A worm that bends a robot's joint needs a shaft to turn it. Positions run along the shaft from the worm's middle. The worm has a 12 mm bore and an 18.5 mm hub from -23 to 17 mm, and is held by a 4 mm cross pin at -19 mm. Needle bearings without inner rings, for a 12 mm shaft, sit from -43 to -33 mm and from 27.5 to 37.5 mm. A gear with a 12 mm bore ends at 64 mm and drives through a 4 x 4 x 10 mm key.

The shaft carries up to 12 N m, with about 2.1 kN of sideways tooth force at the worm. The worm's 5.2 kN of end thrust goes from its hub into separate thrust bearings, but acts 12 mm off the axis and so tilts the worm with 62 N m. The shaft must slide in from the gear's end, through parts already in place. Ten a year, greased, later in vacuum.

The needles roll directly on this shaft, so its surface is a bearing race and must be hard. 16MnCr5 gives a hard case over a tough core. The shaft is turned to length, keyed and drilled while soft, then case-hardened and ground.

It has one diameter, 11.99 mm, over its full 108 mm. A shoulder would stop it sliding through the bearings and worm, and none is needed, because the thrust leaves through the worm's hub.

The cross hole is the weakest section in torsion. With 12 N m it sees about 49 MPa: 12,000 N mm over 243 mm³. It is the weakest in bending too. The worm's hub surrounds the hole, but it only slides onto the shaft and ends 2 mm past the hole's edge, so the shaft keeps nearly all the bending there. With the thrust away from the gear, the far needle bearing's 1.8 kN x 15 mm over the 73 mm³ that the hole leaves gives up to 370 MPa. The core yields only at some 600 MPa, but this load reverses with every turn and the hole's edge nearly doubles it, so long running at full load may crack the shaft. Before it is made, the pin and its holes in shaft and worm must go down to 3 mm: that leaves 97 mm³ and 280 MPa, and a heavy-duty spring pin of that size still holds three times the load. At the hub's other end, at 17 mm, the bending is less: a needle bearing's 2.0 kN x 15.5 mm over 169 mm³ gives about 180 MPa. The keyway is open at the gear's end, and its floor lies 3.5 mm from the axis. Both ends have chamfers and centre holes, which the grinder uses.

The model, in CadQuery:

```python
"""Hinge worm shaft."""

import math
import cadquery as cq

LEAD_IN = 0.5
KEYWAY_R = 2
HOUSING_END = 44
SHAFT_D = 12
SHAFT_PLAY = 0.01
SHAFT_START = -44
WORM_PIN = (4, 18, 0.8)
WORM_PIN_AT = -19
CENTRE_HOLE = 2.5
PLATE_T = 6
SPUR_L = 13
SPUR_AT = PLATE_T + 1
WORM_KEY_W, WORM_KEY_H, WORM_KEY_LENGTH, WORM_KEY_FLOOR = 4, 4, 10, 3.5  # DIN 6885 B; the keyway's floor in the shaft, from the axis
WORM_END = HOUSING_END + SPUR_AT + SPUR_L


def turned(*points):
    """A half section (radius, z) to revolve about Z."""
    return cq.Workplane("XZ").polyline(points).close()


def keyway(floor, at):
    """The floor of a keyway in a shaft along Z."""
    return cq.Workplane(cq.Plane(origin=(floor, 0, at), xDir=(0, 0, 1), normal=(1, 0, 0)))


CENTRE_R = CENTRE_HOLE * math.tan(math.radians(30))

r = (SHAFT_D - SHAFT_PLAY) / 2
shaft = turned(
    (0, SHAFT_START + CENTRE_HOLE),
    (CENTRE_R, SHAFT_START),
    (r - LEAD_IN, SHAFT_START),
    (r, SHAFT_START + LEAD_IN),
    (r, WORM_END - LEAD_IN),
    (r - LEAD_IN, WORM_END),
    (CENTRE_R, WORM_END),
    (0, WORM_END - CENTRE_HOLE),
).revolve(360, (0, 0, 0), (0, 1, 0))

worm_keyway = (
    keyway(WORM_KEY_FLOOR, WORM_END)  # open at the shaft's end
    .rect(2 * (WORM_KEY_LENGTH + KEYWAY_R), WORM_KEY_W)
    .extrude(WORM_KEY_H)
    .edges("|X")
    .fillet(0.75 * KEYWAY_R)
)
pin_hole = (
    cq.Workplane("YZ", origin=(0, 0, WORM_PIN_AT))
    .circle(WORM_PIN[0] / 2)
    .extrude(SHAFT_D, both=True)
)

result = shaft.cut(worm_keyway).cut(pin_hole)
```
